The ends of a drone's landing skids need soft feet that cushion touchdown and stop the drone sliding. Each skid is a 10 mm tube with a 9 mm bore, and a fitting 15 mm across at its middle should reach the ground only after the feet do. A foot carries about 7 N standing and several times that on landing, lives outdoors in sun and wet, and must go on and off by hand without glue or screws; 12,000 a year.

EPDM stands up to sun and rain, and a compression mould gives the whole shape in one pressing.

The seat is 9.6 mm in diameter and 14 mm deep. It stretches 0.4 mm over the tube, which holds it without a fastener. Behind the seat a 7 mm hollow leaves a shoulder for the tube's end to stop against, and a 3 mm skin closes the outer end.

The foot stands on a raised band 19 mm across, 2 mm lower than the 15 mm fitting. The band lies over the seat, so 4.7 mm of rubber is pressed between ground and tube and the hollow part isn't crushed. Either side of the band the body narrows to 14 mm to save rubber, then widens to 16 mm at the ends, which gives fingers a grip.

The part in FreeCAD (millimetres):

```python
"""Skid bumper. Along z, its mouth at z = 0."""

import math

import FreeCAD as App
import Part
from FreeCAD import Vector

BUMPER_D, BUMPER_L, BUMPER_BAND, BUMPER_END_D, BUMPER_NECK_D, BUMPER_END = 19, 22, 7, 16, 14, 5
BUMPER_GRIP, BUMPER_SEAT, BUMPER_HOLLOW_D, BUMPER_SKIN = 9.6, 14, 7, 3


def outline(points, radius):
    """A polygon in the XZ plane with rounded corners, except on the z axis."""
    corners = [Vector(r, 0, z) for r, z in points]
    edges = []
    start = corners[0]
    for before, corner, after in zip(corners, corners[1:], corners[2:]):
        u = (before - corner).normalize()
        v = (after - corner).normalize()
        angle = u.getAngle(v) / 2
        setback = radius / math.tan(angle)
        middle = corner + (u + v).normalize() * (radius / math.sin(angle) - radius)
        arc_start, arc_end = corner + u * setback, corner + v * setback
        edges.append(Part.LineSegment(start, arc_start).toShape())
        edges.append(Part.Arc(arc_start, middle, arc_end).toShape())
        start = arc_end
    edges.append(Part.LineSegment(start, corners[-1]).toShape())
    edges.append(Part.LineSegment(corners[-1], corners[0]).toShape())
    return Part.Face(Part.Wire(edges))


half = [(BUMPER_END_D / 2 - 1.5, 0), (BUMPER_END_D / 2, 1.5), (BUMPER_END_D / 2, BUMPER_END - 1), (BUMPER_NECK_D / 2, BUMPER_END),
        (BUMPER_NECK_D / 2, (BUMPER_L - BUMPER_BAND) / 2 - 1), (BUMPER_D / 2, (BUMPER_L - BUMPER_BAND) / 2 + 0.5)]
profile = outline([(0, 0), *half, *[(r, BUMPER_L - z) for r, z in reversed(half)], (0, BUMPER_L)], 0.8)
bumper = profile.revolve(Vector(0, 0, 0), Vector(0, 0, 1), 360)
bumper = bumper.cut(Part.makeCylinder(BUMPER_GRIP / 2, BUMPER_SEAT))
bumper = bumper.cut(Part.makeCylinder(BUMPER_HOLLOW_D / 2, BUMPER_L - BUMPER_SKIN))

result = bumper
Part.show(result)
```
